A robot's forearm tube turns in a thin ball bearing, 100 × 125 × 13 mm. The bearing's inner ring is pressed up to a shoulder on the tube and must not creep back off its seat. Design what keeps it there.

Measure from the tube's rear end, which is bolted hard against the flat face of a reducer, 132 mm across. The inner ring begins at 53 mm. It is 108.7 mm across outside, and the outer ring, which stands still, starts at 116 mm. Between reducer and bearing the tube is 99.4 mm in diameter, and its ground seat of 100.01 mm begins at 52.5 mm. The housing round it has a bore of 132 mm. The reducer takes the thrust, so this piece sees only the ring's creep. Tube, reducer face and inner ring turn together, inside a sealed space. 40 a year.

The reducer's face already closes one end of the gap, so a plain sleeve between it and the inner ring is enough. A nut would need a thread on the tube, and a circlip a groove.

It is 52.8 mm long in a gap of 53 mm. The 0.2 mm matters: a sleeve longer than the gap would hold the tube off the reducer's face, and the joint's screws would clamp the bearing instead.

The front end reaches 0.3 mm over the ground seat, so the bore is 100.2 mm, just free of it. Outside it is 106 mm. That puts a 2.9 mm wall squarely on the inner ring and well clear of the outer one.

C45 tube, turned and oiled, is ample for a piece that carries almost nothing.

CAD program (build123d, mm):

```python
"""Tube spacer."""

import math
from collections import namedtuple
from build123d import *

TUBE_BEARING = (100, 125, 13)
Reducer = namedtuple("Reducer", "flange body length z0 z1 case_bolts output output_bolts bore race dowel ratio torque kg")
REDUCERS = {
    "Waist": Reducer(345, 290, 100, 52, 77, (318, 16, 12), 250, (180, 12, 16), 92, 22, 10, 33, 1960, 42),
    "Shoulder": Reducer(295, 250, 110, 22, 50, (273, 16, 12), 215, (160, 12, 16), 47, 20, 10, 171, 3130, 42),
    "Elbow": Reducer(222, 184, 84, 20, 42, (204, 16, 10), 156, (112, 12, 12), 42, 15, 8, 145, 1600, 17),
    "Roll": Reducer(188, 156, 66, 20, 38, (172, 8, 8), 132, (76, 8, 8), 52, 12, 6, 43, 290, 8.6),
    "Bend": Reducer(146, 120, 42, 30, 42, (133, 8, 6), 100, (62, 8, 8), 22, 8, 5, 119, 280, 3.5),
    "Turn": Reducer(106, 84, 46, 22, 42, (95, 8, 5), 68, (44, 8, 6), 22, 7, 4, 79, 122, 2),
}
R1, R2, R3, R4, R5, R6 = REDUCERS.values()
NOSE_BEARING = 73
TUBE_SHOULDER = NOSE_BEARING + TUBE_BEARING[2] - R4.z0  # the bearing's inner ring is pressed up to it
TUBE_SPACER = [(53, 0), (53, TUBE_SHOULDER - 13.2)], [(50.1, 0), (50.1, TUBE_SHOULDER - 13.2)]  # keeps the inner ring on its seat


def outline(points):
    """A flat face through corners (u, v), or (u, v, radius) where the corner is rounded."""
    spots, ends, edges = [Vector(*p[:2]) for p in points], [], []
    for k, (here, point) in enumerate(zip(spots, points)):
        before, after = spots[k - 1] - here, spots[(k + 1) % len(spots)] - here
        a, b, leg = before.normalized(), after.normalized(), 0
        if len(point) > 2:
            half = math.radians(a.get_angle(b)) / 2
            leg = min(point[2] / math.tan(half), 0.49 * before.length, 0.49 * after.length)
            crown = here + (a + b).normalized() * leg * (1 - math.sin(half)) / math.cos(half)
            edges.append(Edge.make_three_point_arc(here + a * leg, crown, here + b * leg))
        ends.append((here + a * leg, here + b * leg))
    edges += [Edge.make_line(ends[k - 1][1], ends[k][0]) for k in range(len(ends))]
    face = Face(Wire(edges))
    return face if face.normal_at().Z > 0 else -face


def spun(profile, at=Plane.XY):
    """A profile of (radius, height), revolved about the plane's normal."""
    return at.location * Solid.revolve(Plane.XZ * outline(profile), 360, Axis.Z)


def revolved(profile, at=Plane.XY, spots=((0, 0),), mode=Mode.ADD):
    solid = spun(profile)
    add([at.location * Pos(u, v) * solid for u, v in spots], mode=mode)


def turned(profiles):
    outer, inner = profiles
    revolved(outer + inner[::-1])


with BuildPart() as spacer:
    turned(TUBE_SPACER)

result = spacer.part
```
